- Turns the cock of a reagent pump by 90°: along the spout to dispense, across it to prime. Its position must show which.
- Datum: plug axis and the floor of the seat in the spout arm.
- Plug: 8.5 mm stem with a flat 2.8 mm from the axis, which faces 270° in the dispensing position (spout at 180°, angles anticlockwise from above). The stem runs from a 10.3 mm shoulder 1.5 mm below the floor to 7.5 mm above it. The plug sinks by up to 1 mm with wear.
- Seat: flat to 10.6 mm radius, then rising 5.2 mm by 20 mm radius. Through its 1.1 mm floor go a 12.2 mm hole and two notches of 9.4 mm radius. With the spout at 180°, they run from 80° to 190° and from 260° to 370°. The lever turns toward higher angles.
- Torque: about 0.18 N·m; allow 0.3 N·m at the stops.
- Fingers, splashes, 10 to 30 °C; 8,000 a year.

A pointer-shaped lever shows the flow by lying along the spout. Its blade reaches 28 mm from the axis. Pushed 22 mm out, it needs 0.18 / 0.022 = 8 N. It is a hollow PP moulding with 1.6 mm walls.

A D-shaped socket takes the flatted stem. It is slightly wide at the mouth and up to 0.2 mm tight near the stem's top, so the lever pushes on and pulls off. The socket's boss passes the 12.2 mm hole and lands on the plug's shoulder. That leaves the rim 1 mm above the seat, for the plug to sink. The blade's underside rises outward to keep the same gap.

Two lugs, 19° wide, stop at the ends of the 110° notches. At 0.3 N·m each takes 0.3 / (2 × 0.0075) = 20 N on about 3 mm², or 7 MPa, which PP stands. The rim flares to 20.6 mm and covers the notches.

The model, in build123d:

```python
"""Lever, in the dispensing position: its blade points to -X, along the spout.

Origin on the plug's axis at the lever's rim, 1 mm above the floor of the seat.
HEAD_TOP, STEM_TOP and LEVER_Z are heights above the bench on which the pump stands.
"""

from build123d import *

DRAFT, TAPER = 0.01, 0.5  # on moulded walls, as a slope and in degrees
SNUG = 0.2
CUT = Mode.SUBTRACT
HEAD_TOP = 213
STEM_D = 8.5
STEM_FLAT = 2.8
STEM_TOP = 222
LEVER_Z = 215.5
LEVER_H = 14.7
LEVER_HUB = 9.9
LEVER_FOOT = 10.3
LEVER_WALL = 1.6
LEVER_REACH = 24.5
LUG = 10


def spin(*points, start=0, arc=360, mode=Mode.ADD):
    """Revolves an outline of (r, z) about Z; (r, z, R) rounds that corner."""
    with BuildSketch(Plane.XZ.rotated((0, 0, start))) as outline:
        Polygon(*[p[:2] for p in points], align=None)
        for p in points:
            if len(p) == 3:
                fillet(outline.vertices().sort_by_distance(p[:2])[0], p[2])
    return revolve(outline.sketch, Axis.Z, arc, mode=mode)


def lever_form(inset, mode=Mode.ADD):
    """A hub blended into a blade, or the room that lies so far inside it."""
    with BuildSketch() as plan:
        Circle(LEVER_HUB - inset)
        with Locations((-LEVER_REACH / 2, 0)):
            SlotCenterToCenter(LEVER_REACH, 2 * (4.6 - inset))
        fillet(plan.vertices().sort_by_distance((inset - LEVER_HUB, 0))[:2], 12 + inset)
    return extrude(plan.sketch, LEVER_H - inset, taper=6.5, mode=mode)


def stem_section(z, play):
    with BuildSketch(Plane.XY.offset(z)) as section:
        Circle(STEM_D / 2 + play)
        split(bisect_by=Plane.XZ.offset(STEM_FLAT + play), keep=Keep.BOTTOM)
    return section.sketch.face()


low, ceiling = HEAD_TOP - LEVER_Z, LEVER_H - LEVER_WALL
with BuildPart() as lug:  # a rib from hub to skirt, whose foot is a stop
    with BuildSketch(Plane.XY.offset(low + 0.3)):
        Polygon(*[Vector(r, 0).rotate(Axis.Z, side * (LUG - 0.5)) for r, side in ((5, -1), (9, -1), (9, 1), (5, 1))], align=None)
    extrude(amount=ceiling - low, dir=(0, 0, 1), taper=-TAPER)
    spin((9.3, 0), (12, 0), (12, LEVER_H), (7.5, LEVER_H), mode=CUT)
with BuildPart() as lever:
    lever_form(0)
    fillet(lever.edges().group_by(Axis.Z)[-1], 0.8)
    spin((0, 0), (LEVER_FOOT, 0), (LEVER_FOOT - 0.05, 0.5), (LEVER_HUB - 0.4, 1.8), (0, 1.8))
    spin((LEVER_FOOT + 0.1, 0), (30, 0), (30, 12), (28.1, 12), (28, 9.5, 1.5), mode=CUT)
    lever_form(LEVER_WALL, CUT)
    spin((0, low), (5.6, low), (5.75, ceiling), (0, ceiling))
    with PolarLocations(0, 2, 90):
        add(lug.part)
    grip = STEM_TOP - LEVER_Z  # the socket grips the flatted stem
    loft([stem_section(z, play) for z, play in ((low, 0.1), (grip - 8, 6 * DRAFT - SNUG / 2), (grip - 2, -SNUG / 2), (grip, -SNUG / 2), (ceiling, -0.15))], ruled=True, mode=CUT)

result = lever.part
```
